In five places on a small research car, two flanged ball bearings share one housing, and their inner rings need a distance piece. 500 are needed a year.

- The housing's bore is 10 mm and 9.5 mm long. The bearings, 5 x 10 x 4 mm with 0.8 mm flanges, enter from both ends until their flanges seat.
- The inner rings measure 6.5 mm outside. The outer rings and shields turn against them and must not be touched.
- The 5 mm shaft goes in last, when nobody can reach the piece. The shaft's end has a 0.2 mm chamfer.
- In one of the places an M3 screw clamps both inner rings onto the piece with about 0.8 kN. In the other four the stack has slight end play.

The length follows from the housing: 9.5 mm less twice the 3.2 mm that each bearing reaches inside leaves 3.1 mm. I turn the piece from aluminium bar and part it off.

A plain sleeve would drop to the bottom of the bore and block the shaft. So the middle has a rim of 9.6 mm diameter, which keeps the sleeve within 0.2 mm of centre, and the shaft's chamfer finds the 5.1 mm hole.

The rim is only 1.5 mm wide. At each end a collar, 6.4 mm across and 0.8 mm high, touches the inner ring alone and holds the rim clear of the outer ring.

The collar has 11.7 mm² of face, so 0.8 kN presses it with about 70 MPa, a quarter of the alloy's yield strength.

The part in OpenSCAD (millimetres):

```openscad
// Bearing spacer.

$fn = 96;

AXLE_D = 5;
HOUSING_IN = -3.5;
HOUSING_OUT = 6;
SMALL_BEARING = [5, 10, 4];  // MF105
FLANGE_H = 0.8;
BEARING_GAP = HOUSING_OUT - HOUSING_IN + 2 * (FLANGE_H - SMALL_BEARING[2]);  // between the inner rings of a pair

r = AXLE_D / 2 + 0.05;
rim = SMALL_BEARING[1] / 2 - 0.2;

rotate_extrude()
    polygon([
        [r, 0],
        [3.2, 0],
        [3.2, FLANGE_H],
        [rim, FLANGE_H],
        [rim, BEARING_GAP - FLANGE_H],
        [3.2, BEARING_GAP - FLANGE_H],
        [3.2, BEARING_GAP],
        [r, BEARING_GAP]
    ]);
```
